Datum is the machine's mounting face; distances run rearward. This plate closes the drive end of a 57.15 mm square servo motor, holds its front bearing and carries the motor: pilot 38.1 mm across and 1.6 mm high, four 5.5 mm holes on a 47.14 mm square.

The bearing, 28 mm outside, lies from 1 to 9 mm. Hold it both ways against 103 N sideways, 40 N steadily forward and the knock of a pulley being fitted. A shaft clip 17.3 mm across goes in from the front.

The motor body starts at 8.8 mm: bore 50.8 mm, M3 threads 8 mm deep at (±15.8, ±24), a 2.2 mm pin hole at (24, −15.8). The winding's end, 36 mm inside and 45.5 mm outside, reaches forward to 8.8 mm; behind 11.3 mm it is 50.5 mm wide. Keep clear of it. Peak torque is 3 N m. We need 1,200 a year.

The part is a square plate with round steps on both faces, so I turn it from square 6061-T6 bar and then drill it.

The bearing seat opens to the rear. Its front shoulder, 2.6 mm thick, takes the steady forward push. A groove at 9 mm holds a circlip against the knock of a pulley. The shoulder's 23 mm opening passes the shaft clip.

The seat's boss is 32 mm across. That leaves 2 mm of wall round the bearing and 2 mm of air inside the winding. A recess with its floor at 7.8 mm clears the winding's nose by 1 mm.

A 50.75 mm spigot centres the plate in the body and stops at 10.8 mm, short of the wide part of the winding. Four M3 screws sit in counterbores 5.6 mm deep, so their heads stay below the mounting face, with 3.2 mm of metal under them. A 2 mm dowel sets the angle.

The part in FreeCAD (millimetres):

```python
"""Front flange."""

import FreeCAD as App
import Part
from FreeCAD import Vector

FRAME, CORNER_R, EDGE, LEAD_IN = 57.15, 3, 0.3, 0.5
FLANGE_T = 8.8
HOUSING_L = 104
MOUNT_PITCH, MOUNT_D = 47.14, 5.5  # NEMA 23 bolt square
PILOT_D, PILOT_H, MOUTH_D = 38.1, 1.6, 23  # NEMA 23 pilot and its opening
M3_CLEAR = 3.4
TIE_U = 15.8
TIE_V = 24
TIE_GRIP = 3.2
TIE_SINK_D = 6
DOWEL_D = 2
DOWEL_CORE = 1.9
DOWEL_IN = 3
REAM_RUNOUT = 0.7
BORE_D = 50.8
SPIGOT_PLAY, SPIGOT_H = 0.05, 2
FRONT_SPIGOT_D = BORE_D - SPIGOT_PLAY
FRONT_OD = 28
BEARING_W = 8
FRONT_BEARING_X, FRONT_BOSS_D, FRONT_BOSS_END = 1, 32, 12.4
BORE_GROOVE_D = 29.4
BORE_GROOVE_W = 1.3
LAM_T = 0.5
LAM_COUNT = 132
END_LAM_COUNT = 6
END_PACK = LAM_T * END_LAM_COUNT
STACK_L = LAM_T * LAM_COUNT + 2 * END_PACK
END_ROOM, RECESS_D = 15.5, 47.5  # from the stack to the bell and to the floor of the flange's recess
HOUSING_X = FLANGE_T
BELL_X = HOUSING_X + HOUSING_L
STACK_END = BELL_X - SPIGOT_H - END_ROOM
STACK_X = STACK_END - STACK_L
RECESS_X = STACK_X - END_ROOM
FRONT_SHOULDER = FRONT_BEARING_X + BEARING_W


def corners(u, v):
    return [(u, v), (-u, v), (-u, -v), (u, -v)]


MOUNT_HOLES = corners(MOUNT_PITCH / 2, MOUNT_PITCH / 2)
TIE_HOLES = corners(TIE_U, TIE_V)
FRONT_DOWEL = (TIE_V, -TIE_U)


def half_section(points):
    """Half of a round piece as (diameter, z) corners."""
    section = [Vector(d / 2, 0, z) for d, z in points]
    return Part.Face(Part.makePolygon(section + section[:1]))


def revolve(section):
    return section.revolve(Vector(0, 0, 0), Vector(0, 0, 1), 360)


spigot_end = FLANGE_T + SPIGOT_H
flange = Part.makeBox(FRAME, FRAME, FLANGE_T, Vector(-FRAME / 2, -FRAME / 2, 0))
flange = flange.makeFillet(CORNER_R, [e for e in flange.Edges if abs(e.CenterOfMass.z - FLANGE_T / 2) < 0.01])
flange = flange.cut([Part.makeCylinder(MOUNT_D / 2, FLANGE_T + 2, Vector(x, y, -1)) for x, y in MOUNT_HOLES])
flange = flange.Solids[0]
# all edges of the top and bottom faces
flange = flange.makeChamfer(EDGE, [e for e in flange.Edges if abs(e.CenterOfMass.z - FLANGE_T / 2) > FLANGE_T / 2 - 0.01])

# pilot, spigot and bearing boss
pilot = revolve(half_section([(0, -PILOT_H), (PILOT_D - 2 * EDGE, -PILOT_H), (PILOT_D, EDGE - PILOT_H), (PILOT_D, 0), (0, 0)]))
spigot = revolve(half_section([(0, FLANGE_T), (FRONT_SPIGOT_D, FLANGE_T), (FRONT_SPIGOT_D, spigot_end - EDGE), (FRONT_SPIGOT_D - 2 * EDGE, spigot_end),
                               (FRONT_BOSS_D, spigot_end), (FRONT_BOSS_D, FRONT_BOSS_END), (0, FRONT_BOSS_END)]))
flange = flange.fuse([pilot, spigot]).removeSplitter()

# recess for the potted end turns
recess = revolve(half_section([(FRONT_BOSS_D, RECESS_X), (RECESS_D, RECESS_X), (RECESS_D, spigot_end), (FRONT_BOSS_D, spigot_end)]))
flange = flange.cut(recess).removeSplitter()

# bearing seat and circlip groove
seat = revolve(half_section([(0, -PILOT_H), (MOUTH_D, -PILOT_H), (MOUTH_D, FRONT_BEARING_X), (FRONT_OD, FRONT_BEARING_X), (FRONT_OD, FRONT_BOSS_END - LEAD_IN),
                             (FRONT_OD + 2 * LEAD_IN, FRONT_BOSS_END), (0, FRONT_BOSS_END)]))
flange = flange.cut(seat)
flange = flange.cut(Part.makeCylinder(BORE_GROOVE_D / 2, BORE_GROOVE_W, Vector(0, 0, FRONT_SHOULDER)))

for x, y in TIE_HOLES:
    flange = flange.cut(Part.makeCylinder(M3_CLEAR / 2, FLANGE_T + 2, Vector(x, y, -1)))
    flange = flange.cut(Part.makeCylinder(TIE_SINK_D / 2, FLANGE_T - TIE_GRIP, Vector(x, y, 0)))

for d, depth in [(DOWEL_D, DOWEL_IN), (DOWEL_CORE, DOWEL_IN + REAM_RUNOUT)]:
    flange = flange.cut(Part.makeCylinder(d / 2, depth, Vector(*FRONT_DOWEL, FLANGE_T - depth)))

result = flange.removeSplitter()
Part.show(result)
```
